This is the lower half of a robotic mower's sealed chassis, 60,000 a year, and it carries every other unit through rain and hosing (IP66). Measured from the ground under the rear axle (x left, y to the tail, z up), a lid closes it at z 172 with 18 screws; an axle beam 270 × 44 mm sits at z 105 on six screws at x 0 and ±70, y ±15, with the wheels' 15 mm axles leaving both sides at z 123; caster housings bolt up to z 126 around stems at (±118.5, −428) that reach z 168; a 74 mm motor cup rises and falls at (−50, −215) on 8 mm rods at (24, −251) and (24, −179), driven by a screw at (28, −215); and a battery 160 × 68 × 70 mm enters from below at (0, −100), where a hatch with a gasket closes its bay against z 126 with eight screws. Outside the lid's seal the part also carries the shell on four towers, a port cover on two, the bumper on four pins, two side cameras and an accessory socket; inside, six circuit boards and the four-legged bridge that holds the tops of the rods and the screw. The wheels twist the beam with up to 28 N m, the screw pushes with up to 300 N, and the mower weighs 194 N.

The part has to be stiff, tight and full of exact seats, so I mould it in one piece from glass-filled polypropylene with 3 mm walls and 1.5 degrees of draft.

The floor has two levels. Behind, a well goes down to z 80 for the beam's posts. Ahead, the floor lies at z 126 to leave room for the cutting deck. The beam's screw rows are 30 mm apart, so 28 N m pulls with 28 / 0.030 = 933 N on three screws, 310 N each. Three ribs tie those posts from the step to the rear wall.

Over each caster stem stands a closed dome, so the stems need no seal. The battery gets a walled bay with a window for its plug in the roof. A raised sleeve round the cup gives a flexible seal its seat. One rod's socket is round and the other is a slot, which forgives errors in spacing.

A groove for the lid's seal runs inside the screws. Side slides form the holes for the axles and for leads.

The part in CadQuery (millimetres):

```python
"""Tub."""

import math
import cadquery as cq

WALL = 3  # wall of the chassis
DRAFT = 1  # degrees
LEAD_IN = 0.4
LARGE = dict(boss=9.5, pilot=3.3, clear=4.6, well=10)  # thread-forming screws
SMALL = dict(boss=6.5, pilot=2.3, clear=3.2, well=7.5)
AXLE_Z = 123
CASTER_X = 118.5
CASTER_Y = -428
DISC_X, DISC_Y = -50, -215  # axis of the cutting disc and its motor cup
SHELL_POSTS = [(192, -345, 224), (-208, -340, 238), (176, -45, 262), (-176, -45, 262)]  # x, y, z of the seat
PORT_POSTS = [(200, -219, 242), (200, -171, 242)]
PEG_GROMMET = (9, 6, 12)  # hole, bore, lips
BUMPER_TOP = 139
BUMPER_PINS = [(207, -195), (197, -385)]
TUB, TUB_R, TUB_DRAFT = (-143, 143, -458, 116), 25, 1.5  # inside, at the rim
RIM_Z, FLANGE_Z, FLANGE_WIDTH, SEAL_GROOVE = 172, 168.5, 20.5, (3, 8)
WELL_Z, FLOOR_Z, STEP_Y = 80, 126, -45  # undersides of the well under axle and drivers, and of the floor over the deck
WING = [(150, -412), (205, -405), (219, -370), (221, -152), (190, -122), (190, -32), (150, -20)]
WING_RIBS = (-365, -285, -240, -140, -64)
LID_SCREWS = [(157, y) for y in (-395, -310, -220, -110, -10, 80)] + [(40, -472), (120, -472), (55, 130)]
SLEEVE_R, SLEEVE_TOP, SLEEVE_HOLE = 63.5, 138, 84
BATTERY_AT, BATTERY_SIZE, BATTERY_HEIGHT, BATTERY_PLUG_X = (0, -100), (160, 68), 70, -55  # ahead of the axle, where it holds the nose down on a slope
HATCH_HOLES = [(x, k * y) for x, y in ((95, 23), (35, 45)) for k in (1, -1)]
GASKET = 2
BEAM_Z = 105
BEAM_SCREWS = [(x, y) for x in (-70, 0, 70) for y in (-15, 15)]
GROMMET_HOLE = 20
GLAND_HOLE = 26
GLAND_WAYS = 6.5
SIDE_GLAND = (-262, 146)
WING_HOLE = (178, 12)
SOCKET_AT = (182, -195)
SOCKET_THREAD = 16
CAMERA_Y, CAMERA_Z, CAMERA_X, CAMERA_SCREWS = -251, {1: 191, -1: 214}, {1: 208.5, -1: 212.5}, 12  # the side cameras' seats
BOARD_Z = 141
MAIN_AT = (-48, -348)
MAIN_HOLES = [(x, y) for x in (-80, 0, 80) for y in (-34, 34)]
DRIVERS_AT = [(-95, 62), (0, 62), (95, 62)]
DRIVER_Z = 105
DRIVER_HOLES = [(x, y) for x in (-37, 37) for y in (-28, 28)]
SENSOR_AT = (0, CASTER_Y)
SENSOR_Z = 166
SENSOR_HOLES = [(-72, 0), (0, 0), (72, 0)]
VISION_AT = (92, -348)
VISION_HOLES = [(x, y) for x in (-38, 38) for y in (-45, 45)]
DOME_TOP = 175
HOUSING_SCREWS = [(-13, 20), (13, 20)]
GUIDES = [(74, -36), (74, 36)]
ROD_SOCKET = 8.1
ROD_FLOAT = 1
LEAD_AT = (78, 0)
LIFT_SEAT = 18.98  # a light push fit: the outer rings come to their seats already on the screw
BRIDGE_LEGS = [(78, -58), (78, 58), (132, -40), (132, 40)]
BELLOWS_SCREWS = (56.5, 8, 22.5)


def slope(degrees):
    return math.tan(math.radians(degrees))


def polar(radius, count, first=0):
    return [(radius * math.cos(math.radians(first + 360 * k / count)), radius * math.sin(math.radians(first + 360 * k / count))) for k in range(count)]


def both(points):
    """The points and their mirror images in x."""
    return [(side * p[0], *p[1:]) for side in (1, -1) for p in points]


def shifted(points, by):
    return [(p[0] + by[0], p[1] + by[1]) for p in points]


def on_deck(points):
    return shifted(points, (DISC_X, DISC_Y))


def pins(d, z0, z1, places):
    return cq.Workplane(origin=(0, 0, z0)).pushPoints(places).circle(d / 2).extrude(z1 - z0)


def bosses(d, root, tip, places, draft=DRAFT):
    """Drafted rounds, d across at their tips."""
    height = abs(tip - root)
    way = cq.Vector(0, 0, 1 if tip > root else -1)
    cone = cq.Solid.makeCone(d / 2 + height * slope(draft), d / 2, height, cq.Vector(0, 0, root), way)
    return cq.Workplane().pushPoints(places).eachpoint(lambda loc: cone.moved(loc))


def pilots(screw, mouth, floor, places):
    """The cored holes of thread-forming screws."""
    return bosses(screw["pilot"] - abs(floor - mouth) * slope(0.5), mouth, floor, places, 0.5)


def oblong(x0, x1, y0, y1, grow=0.0, r=0.0, z=0.0):
    """A rectangular wire at height z, with rounded corners."""
    x0, x1 = min(x0, x1) - grow, max(x0, x1) + grow
    y0, y1 = min(y0, y1) - grow, max(y0, y1) + grow
    corners = [cq.Vector(x0, y0, 0), cq.Vector(x1, y0, 0), cq.Vector(x1, y1, 0), cq.Vector(x0, y1, 0)]
    wire = cq.Wire.makePolygon(corners, close=True)
    if r:
        wire = wire.fillet2D(r, wire.Vertices())
    return wire.moved(cq.Location(cq.Vector(0, 0, z)))


def around(at, size, grow=0.0):
    return at[0] - size[0] / 2 - grow, at[0] + size[0] / 2 + grow, at[1] - size[1] / 2 - grow, at[1] + size[1] / 2 + grow


def pad(x0, x1, y0, y1, root, tip, r=0.0, draft=DRAFT):
    """A drafted block with rounded corners, of the given size at its tip."""
    grow = abs(tip - root) * slope(draft)
    return cq.Solid.makeLoft([oblong(x0, x1, y0, y1, grow, r and r + grow, root), oblong(x0, x1, y0, y1, 0, r, tip)], True)


def ribs(lines, root, tip, thick=1.8):
    """Drafted ribs, each from one point to another."""
    solids = []
    for a, b in lines:
        length, angle = math.dist(a, b), math.degrees(math.atan2(b[1] - a[1], b[0] - a[0]))
        place = cq.Location(cq.Vector(a[0], a[1], 0), cq.Vector(0, 0, 1), angle)
        solids.append(pad(0, length, -thick / 2, thick / 2, root, tip, draft=0.6).moved(place))
    return cq.Workplane().newObject(solids)


def tub_ring(grow, z):
    return oblong(*TUB, grow, TUB_R + grow, z)


def tub_plate(grow, z0, z1, holes=()):
    """A plate of the tub's outline, with holes of the same outline."""
    return cq.Solid.extrudeLinear(tub_ring(grow, z0), [tub_ring(hole, z0) for hole in holes], cq.Vector(0, 0, z1 - z0))


def tub_body(wall):
    foot, top = WELL_Z + wall, RIM_Z + 1 if wall else FLANGE_Z - 1
    whole = cq.Solid.makeLoft([tub_ring(WALL - wall - (RIM_Z - z) * slope(TUB_DRAFT), z) for z in (foot, top)], True)
    step = (
        cq.Workplane("YZ")
        .polyline([(-500, 60), (STEP_Y + wall + 6, 60), (STEP_Y + wall, FLOOR_Z + wall), (-500, FLOOR_Z + wall)])
        .close()
        .extrude(200, both=True)
    )
    return cq.Workplane(obj=whole).cut(step)


def lift_seat(mouth, floor, at):
    """The seat of a lift bearing's outer ring, with its lead-in."""
    r = LIFT_SEAT / 2
    return (
        cq.Workplane("XZ", origin=(at[0], at[1], 0))
        .polyline([(0, mouth), (r + LEAD_IN, mouth), (r, mouth - LEAD_IN), (r, floor), (0, floor)])
        .close()
        .revolve(360, (0, 0, 0), (0, 1, 0))
    )


def camera_ear(side):
    x = CAMERA_X[side]
    return pad(side * (x - WALL), side * (x + 0.2), CAMERA_Y - 20, CAMERA_Y + 20, FLANGE_Z - 1, CAMERA_Z[side] + 11, draft=0.6)


floor, well, under = FLOOR_Z + WALL, WELL_Z + WALL, FLANGE_Z - WALL
deck, lead = (DISC_X, DISC_Y), on_deck([LEAD_AT])[0]
roof, bumper_seat, seat_top = FLOOR_Z - GASKET + BATTERY_HEIGHT + 2, BUMPER_TOP + 0.3, floor + 7.5
sensor_posts, bellows_posts = shifted(SENSOR_HOLES, SENSOR_AT), on_deck(polar(*BELLOWS_SCREWS))
board_posts = shifted(MAIN_HOLES, MAIN_AT) + shifted(VISION_HOLES, VISION_AT)
driver_posts = [p for at in DRIVERS_AT for p in shifted(DRIVER_HOLES, at)]
casters = both([(CASTER_X, CASTER_Y)])
housing_screws = [p for at in casters for p in shifted(HOUSING_SCREWS, at)]
hatch_screws = shifted(both(HATCH_HOLES[:]), BATTERY_AT)

# the tub, with its flange, wings and ribs
wing = cq.Workplane(origin=(0, 0, under)).polyline(WING).close().extrude(WALL).edges("|Z").fillet(8)
wing_ribs = [((side * 142, y), (side * (205 if y < -150 else 186), y)) for side in (1, -1) for y in WING_RIBS]
body = (
    tub_body(0)
    .union(tub_plate(FLANGE_WIDTH, under, FLANGE_Z))
    .union(wing)
    .union(wing.mirror("YZ"))
    .union(ribs(wing_ribs, under + 1, under - 16, 2))
    .union(tub_plate(WALL, FLANGE_Z, RIM_Z))
    .cut(tub_body(WALL))
)

# the seal's groove and the lid's screws
body = (
    body.union(tub_plate(SEAL_GROOVE[1] + 2, FLANGE_Z, RIM_Z, [SEAL_GROOVE[1]]))
    .union(bosses(9, FLANGE_Z, RIM_Z, both(LID_SCREWS)))
    .union(bosses(9, under, under - 7, both(LID_SCREWS)))
    .cut(pilots(LARGE, RIM_Z, under - 7, both(LID_SCREWS)))
)

# towers for the shell and the port cover, ears for the side cameras, holes for their leads and for the accessory socket
for towers, bore, hole in ((SHELL_POSTS, LARGE["well"], LARGE["clear"]), (PORT_POSTS, PEG_GROMMET[2] + 2, PEG_GROMMET[0])):
    for x, y, z in towers:
        body = body.union(bosses(bore + 4.5, FLANGE_Z, z, [(x, y)]))
    for x, y, z in towers:
        body = body.cut(bosses(bore, under - 1, z - WALL, [(x, y)])).cut(pins(hole, z - 5, z + 1, [(x, y)]))
body = (
    body.union(camera_ear(1))
    .union(camera_ear(-1))
    .cut(pins(SOCKET_THREAD + 0.4, under - 1, FLANGE_Z + 1, [SOCKET_AT]))
    .cut(pins(WING_HOLE[1], under - 1, FLANGE_Z + 1, both([(WING_HOLE[0], SIDE_GLAND[0] - GLAND_WAYS)])))
)

# pins that guide the bumper
bumper_pins = both(BUMPER_PINS)
body = (
    body.union(ribs([((x - 9, y), (x + 9, y)) for x, y in bumper_pins], under, bumper_seat))
    .union(ribs([((x, y - 14), (x, y + 14)) for x, y in bumper_pins], under, bumper_seat, 2.2))
    .union(bosses(LARGE["boss"], under, bumper_seat, bumper_pins, 0.6))
    .cut(pilots(LARGE, bumper_seat, BUMPER_TOP + 14, bumper_pins))
    .cut(bosses(4.6, FLANGE_Z, BUMPER_TOP + 13.5, bumper_pins))
)

# the deck's sleeve, with the bellows' screws
body = (
    body.union(bosses(2 * SLEEVE_R, floor, SLEEVE_TOP, [deck]))
    .union(bosses(SMALL["boss"], SLEEVE_TOP, SLEEVE_TOP + 8, bellows_posts))
    .cut(bosses(2 * (SLEEVE_R - WALL), FLOOR_Z - 1, SLEEVE_TOP - WALL, [deck]))
    .cut(pins(SLEEVE_HOLE, FLOOR_Z, SLEEVE_TOP + 1, [deck]))
    .cut(pilots(SMALL, SLEEVE_TOP - WALL, SLEEVE_TOP + 6.2, bellows_posts))
)

# seats of the lift's bearing, guide rods and bridge
lead_ribs = [on_deck([(LEAD_AT[0] - 1, k * 11), (LEAD_AT[0] - 1, k * BRIDGE_LEGS[1][1])]) for k in (1, -1)]
body = (
    body.union(bosses(24, floor, seat_top, [lead]))
    .union(bosses(13.5, floor, BOARD_Z, on_deck(GUIDES)))
    .union(bosses(LARGE["boss"], floor, BOARD_Z, on_deck(BRIDGE_LEGS)))
    .union(ribs(lead_ribs, floor, floor + 7, 2.2))
    .cut(lift_seat(seat_top, floor + 1, lead))
    .cut(pins(14, floor, floor + 2, [lead]))
)

# a round socket for the first guide rod, and a slot in which the second follows its bushes
first, second = on_deck(GUIDES)
slot = cq.Workplane(origin=(*second, floor)).slot2D(ROD_FLOAT + ROD_SOCKET, ROD_SOCKET, 90).extrude(BOARD_Z + 1 - floor)
body = (
    body.cut(pins(ROD_SOCKET, floor, BOARD_Z + 1, [first]))
    .cut(slot)
    .cut(pilots(LARGE, BOARD_Z, floor, on_deck(BRIDGE_LEGS)))
)

# domes over the caster stems, with the housings' screws
body = (
    body.union(bosses(29, floor, DOME_TOP, casters))
    .union(bosses(LARGE["boss"], floor, floor + 10.5, housing_screws))
    .cut(bosses(24, FLOOR_Z - 1, DOME_TOP - WALL, casters))
    .cut(pilots(LARGE, FLOOR_Z, FLOOR_Z + 11, housing_screws))
)

# the battery's bay, with a window for its plug, and the hatch's screws
window = cq.Workplane(origin=(BATTERY_PLUG_X, BATTERY_AT[1], roof - 1)).rect(30, 22).extrude(5).edges("|Z").fillet(4)
body = (
    body.union(pad(*around(BATTERY_AT, BATTERY_SIZE, 3), floor, roof + WALL, 6))
    .union(bosses(8.5, floor, FLOOR_Z + 14.5, hatch_screws))
    .cut(pad(*around(BATTERY_AT, BATTERY_SIZE, 0.25), FLOOR_Z - 1, roof, 3.5))
    .cut(pilots(LARGE, FLOOR_Z, FLOOR_Z + 12, hatch_screws))
    .cut(window)
)

# posts for the axle beam, ribbed from the step to the rear wall against the wheels' torque, and posts for the boards
body = (
    body.union(ribs([((x, STEP_Y + 4.7), (x, TUB[3] - 1)) for x, _ in BEAM_SCREWS[::2]], well, BEAM_Z - WALL, 2.2))
    .union(bosses(LARGE["boss"], well, BEAM_Z, BEAM_SCREWS))
    .union(bosses(SMALL["boss"], floor, BOARD_Z, board_posts))
    .cut(pilots(LARGE, BEAM_Z, well, BEAM_SCREWS))
    .cut(pilots(SMALL, BOARD_Z, floor, board_posts))
)
for posts, foot, seat in ((sensor_posts, FLOOR_Z, SENSOR_Z), (driver_posts, WELL_Z, DRIVER_Z)):
    body = (
        body.union(bosses(11, foot + WALL, seat - 10, posts))
        .union(bosses(SMALL["boss"], seat - 10, seat, posts))
        .cut(bosses(6, foot - 1, seat - 13, posts))
        .cut(pilots(SMALL, seat, seat - 10, posts))
    )

# the holes for the axle and for the leads, and the seats and screw holes of the side cameras
for side in (1, -1):
    x, z = CAMERA_X[side], CAMERA_Z[side]
    wall_plane = cq.Workplane("YZ", origin=(side * 140, 0, 0))
    axle = wall_plane.pushPoints([(0, AXLE_Z)]).circle(GROMMET_HOLE / 2).extrude(side * 160)
    gland = cq.Workplane("YZ", origin=(side * 140, 0, 0)).pushPoints([SIDE_GLAND]).circle(GLAND_HOLE / 2).extrude(side * 160)
    face = cq.Workplane("YZ", origin=(side * x, CAMERA_Y, z + 0.5)).rect(44, 29).extrude(side * (300 - x))
    screws = (
        cq.Workplane("YZ", origin=(side * (x - 5), CAMERA_Y, z))
        .pushPoints([(CAMERA_SCREWS, 0), (-CAMERA_SCREWS, 0)])
        .circle(SMALL["clear"] / 2)
        .extrude(side * 6)
    )
    body = body.cut(axle).cut(gland).cut(face).cut(screws)

result = body
```
